A small glue tank is pressurised with air, and its lid comes off whenever the glue is changed. This part is the ring on top of the tank to which the lid is screwed.

- Tank shell: 127 outside, 121 inside, 304 stainless, to be welded on.
- Lid: flat underneath, with a spigot 120.5 across and 2 deep. Four M8 screws at the corners of a 110.3 square reach 10 below its underside.
- Seal: a stock O-ring, 130 inside, 3 thick.
- Pressure up to 4.5 bar, when the relief valve opens.
- The tank stands behind a door opening 178 wide, 2 off its middle. Tank and lid pass through it, with at least 10 on either side for fingers.
- Water-based glue, washed off with water.
- 12 a year.

At 4.5 bar the lid lifts with 0.45 × π/4 × 137² = 6.6 kN, so each screw holds 1.66 kN. The ring is 12 thick, so the screws get their full 10 mm of thread: 1,660 / (π × 6.65 × 10) is about 8 MPa of shear.

The ring is 176 across, which leaves 6 mm of metal outside the threads. A full round would fill the door opening, so two flats 148 apart give at least 13 mm at each side. The screws sit at the corners and lose nothing.

The O-ring groove is 2.3 deep, which squeezes the 3 mm cord by 23%, and 4 wide. It leaves a land of 5.5 mm to the flats and to the threads. The bore of 121 takes the lid's spigot.

Underneath, a recess 127.4 across and 2 deep centres the shell for welding. 304 matches the shell. The ring is turned, then the flats are milled and the holes tapped.

The model, in build123d:

```python
"""Tank flange."""

from math import sqrt
from build123d import *

TANK_D = 127
TANK_WALL = 3
FLANGE_D = 176
FLANGE_FLATS = 148
FLANGE_T = 12
FLANGE_RECESS = 2
LID_PCD = 156
LID_RING = 130
LID_CORD = 3
LID_GROOVE = 2.3
LID_THREAD = 8
LID_GROOVE_D = (LID_RING - 1, LID_RING + 2 * LID_CORD + 1)
SIDES = (-1, 1)


def block(xs, ys, zs, mode=Mode.ADD):
    with Locations((min(xs), min(ys), min(zs))):
        Box(*(abs(b - a) for a, b in (xs, ys, zs)), align=Align.MIN, mode=mode)


def about(size):
    return -size / 2, size / 2


def grid(dx, dy):
    return [(a * dx / 2, b * dy / 2) for a in SIDES for b in SIDES]


def turned(*points, mode=Mode.ADD):
    """Revolves an outline of (diameter, z) about z."""
    with BuildSketch(Plane.XZ) as outline:
        Polygon(*[(d / 2, z) for d, z in points], align=None)
    revolve(outline.sketch, Axis.Z, mode=mode)


LID_SCREWS = grid(LID_PCD / sqrt(2), LID_PCD / sqrt(2))
TANK_BORE = TANK_D - 2 * TANK_WALL


def door_flats():
    """Two flats, so that the ring passes the tank door with room for fingers."""
    for side in SIDES:
        block((side * FLANGE_FLATS / 2, side * FLANGE_D), about(FLANGE_D), about(2 * FLANGE_T), Mode.SUBTRACT)


(inner, outer), floor = LID_GROOVE_D, FLANGE_T - LID_GROOVE
with BuildPart() as flange:
    turned((TANK_BORE, FLANGE_RECESS), (TANK_D + 0.4, FLANGE_RECESS), (TANK_D + 0.4, 0), (FLANGE_D, 0), (FLANGE_D, FLANGE_T),
           (outer, FLANGE_T), (outer, floor), (inner, floor), (inner, FLANGE_T), (TANK_BORE, FLANGE_T))
    door_flats()
    with Locations(*LID_SCREWS):
        Hole(LID_THREAD / 2)

result = flange.part
```
